Two cords meet under a resuscitator bag and pull against each other to squeeze it. When the machine fails, a nurse must part them in seconds, with gloves on and without tools.

- Cords: 1.5 mm braid, each ending in a knotted loop, pulling in opposite directions along one line.
- Tension: up to 85 N, repeated about 10 million times a year.
- It lies on a fabric band 22 mm wide round the bag, and must not twist when the cords pull.
- Slack cord between breaths should not fall out by itself.
- It is wet-wiped with the bag.
- 100 a year.

An S of round wire has no moving part, and along its length no sharp edge toward the bag. Its two ends are rounded to a 0.5 mm radius all round: cut square, their sharp rims would lie on the band, just where the cord and a gloved finger pass. I bend it from 3 mm 304 stainless, which stands the wiping.

Each end is an eye of 3 mm centreline radius, bent through 190 degrees, with an 8 mm tail. The extra 10 degrees lean the tail back toward the shank and close the mouth to about 1.7 mm at the rounded tip, just over the cord's 1.5, so a slack loop has little chance to wander out. A nurse slides it along the tail and off.

The eyes lie on opposite sides of a 14 mm shank, so the line of pull runs through the hook's middle and it does not turn. The wire stands at most 3 mm off that line: 85 N x 3 mm / 2.65 mm³ = 96 MPa, plus 12 MPa of tension. The tight inside of the bend sees about half as much again. At 23 x 15 mm it lies along the cords, inside the band's width.

The model, in FreeCAD:

```python
"""Release hook."""

import math

import FreeCAD as App
import Part
from FreeCAD import Vector

RELEASE_D, RELEASE_R, RELEASE_BEND, RELEASE_SHANK, RELEASE_TAIL = 3, 3, 190, 14, 8
RELEASE_TIP_R = 0.5  # both ends lie on the band, where cord and fingers pass


def release_path():
    def eye(angle):
        a = math.radians(angle)
        return Vector(
            -RELEASE_SHANK / 2 - RELEASE_R * math.sin(a),
            RELEASE_R - RELEASE_R * math.cos(a),
            0,
        )

    bend = math.radians(RELEASE_BEND)
    start, middle, end = eye(0), eye(RELEASE_BEND / 2), eye(RELEASE_BEND)
    tip = end + Vector(-math.cos(bend), math.sin(bend), 0) * RELEASE_TAIL

    # the two ends are half a turn apart about the origin
    return Part.Wire([
        Part.LineSegment(tip, end).toShape(),
        Part.Arc(end, middle, start).toShape(),
        Part.LineSegment(start, -start).toShape(),
        Part.Arc(-start, -middle, -end).toShape(),
        Part.LineSegment(-end, -tip).toShape(),
    ])


path = release_path()
d = RELEASE_D

tail = path.Edges[0]
tip = tail.valueAt(tail.FirstParameter)
profile = Part.Wire([Part.Circle(tip, tail.tangentAt(tail.FirstParameter), d / 2).toShape()])
wire = path.makePipeShell([profile], True, False)

tip_edges = [e for f in wire.Faces if isinstance(f.Surface, Part.Plane) for e in f.Edges]
wire = wire.makeFillet(RELEASE_TIP_R, tip_edges)

result = wire
Part.show(result)
```
